This part joins a drone's battery dock to the top of its steel mast. Heights are from its underside.
- Mast: 4.98 diameter, ends at height 7.1. Two 90° cone seats for M2 set screws lie at height 6.1, at 30° and 150°.
- Dock: a plastic bowl with a 9.1 hole round the mast. Inside it, three bosses at radius 7.5 (90°, 210°, 330°) end at height 6.0 and have 1.3 pilot holes.
- Wires cross at height 9.1. Screw heads are 1.3 high and must pass below them.
- Worst load: 14 N sideways at height 54, when the battery is knocked.
- No play may develop; the battery hangs on this joint. The set screws go in with removable threadlocker.
- Outdoors in rain. Silicone closes the gap between this part and the bowl, and a weak, removable sealant the one round the mast. 2,000 a year.

The knock makes a moment of 14 × 54 = 756 N·mm, which has to pass from a plastic bowl into a thin steel mast. Small threads that must stay tight ask for metal, and the mass limit of a drone for aluminium, so it is 6061, turned from bar with the flange milled afterwards.

The body is 9.0 across and fits the bowl's hole. A flange 18.6 wide and 1.6 thick lies on the three bosses. In the worst direction one screw resists over 11.25, which is 67 N. The top is at 7.6, so the heads end at 8.9, just below the wires.

The set screws sit at 6.1, level with the flange, which would bury them. Three round scallops of 12 diameter cut the flange back between the screws, almost to the body. Two of them open the way to the set screws, and all three save weight. The M2 threads then have the body's 2.0 wall to hold in.

The part in CadQuery (millimetres):

```python
"""Dock hub."""

import math
import cadquery as cq

LEAD = 0.3  # lead-in chamfers
CLEAR = 1.8
MAST_D = 5
HUB_D = 9
HUB_L = 7.6
HUB_FLANGE = (18.6, 1.6)
HUB_SCALLOP = 12
HUB_SCREW_R = 7.5
HUB_SCREW_ANGLES, HUB_SET, HUB_SET_ANGLES = (90, 210, 330), 6.1, (30, 150)


def polar(radius, angle):
    return radius * math.cos(math.radians(angle)), radius * math.sin(math.radians(angle))


HUB_SCREWS = [polar(HUB_SCREW_R, angle) for angle in HUB_SCREW_ANGLES]
HUB_SCALLOPS = [polar((HUB_D + HUB_SCALLOP) / 2 + 0.1, angle + 180) for angle in HUB_SCREW_ANGLES]

# Set on the mast's top; its flange is screwed down inside the bowl
bore, out, rim, under = MAST_D / 2, HUB_D / 2, HUB_FLANGE[0] / 2, HUB_L - HUB_FLANGE[1]
part = (
    cq.Workplane("XZ")
    .polyline([(bore, LEAD), (bore + LEAD, 0), (out - LEAD, 0), (out, LEAD), (out, under), (rim, under), (rim, HUB_L), (bore, HUB_L)])
    .close()
    .revolve(360, (0, 0, 0), (0, 1, 0))
)
for d, places in ((HUB_SCALLOP, HUB_SCALLOPS), (CLEAR, HUB_SCREWS)):
    part = part.cut(cq.Workplane("XY").pushPoints(places).circle(d / 2).extrude(HUB_L))

set_screw = cq.Workplane("YZ", origin=(0, 0, HUB_SET)).circle(2 / 2).extrude(HUB_D)
for angle in HUB_SET_ANGLES:
    part = part.cut(set_screw.rotate((0, 0, 0), (0, 0, 1), angle))

result = part
```
